- Passes the heat of an inverter module to the air. The module drives the 250 W motor of a benchtop centrifuge.
- Datum: centre of the module's flat top face, which measures 44.4 mm (x) by 22 mm (y).
- Two 3.2 mm holes at x ±19 mm, y 0 run through the module and the circuit board under it, together 7 mm thick. The board's underside is free while this part is fitted.
- A plastic splash guard lies 39.6 mm above the datum.
- Air is drawn slowly across the board by the spinning rotor. The place is dry.
- It carries only its own weight, but the machine is moved about by hand.
- Needed: 4,000 a year.

The section is the same from end to end, so the part is sawn from extruded 6063-T6 bar. Aluminium conducts well and 6063 extrudes cleanly into fins. After sawing, only two holes are left to make.

The foot matches the module's 44.4 × 22 mm face. Four fins, 1.6 mm thick, bring the height to 26 mm and the surface to about 94 cm², nine and a half times the module's face. The gaps between them are 5.2 mm wide, and 13.6 mm stays free below the splash guard for air to leave. The module's temperature on long runs still has to be measured.

The 5 mm base is tapped M3 right through at x ±19 mm. An M3 × 12 screw from below passes the 7 mm of board and module and fills all 5 mm of thread. Both holes lie in the middle gap, so drill and tap miss the fins.

The model, in CadQuery:

```python
"""Heat sink."""

import cadquery as cq

SIDES = (1, -1)
MODULE_AT, MODULE, SINK_BASE, SINK_H, SINK_FINS = (14.85, -20.6), (44.4, 22, 5.4), 5, 26, 4
MODULE_SCREWS = [(MODULE_AT[0] + side * 19, MODULE_AT[1]) for side in SIDES]

sink = (
    cq.Workplane("XY")
    .box(MODULE[0], MODULE[1], SINK_BASE, centered=(True, True, False))
    .rarray(1, (MODULE[1] - 1.6) / (SINK_FINS - 1), 1, SINK_FINS)
    .rect(MODULE[0], 1.6)
    .extrude(SINK_H)
    .pushPoints([(x - MODULE_AT[0], 0) for x, _ in MODULE_SCREWS])
    .circle(1.5)
    .cutBlind(SINK_BASE)
)

result = sink
```
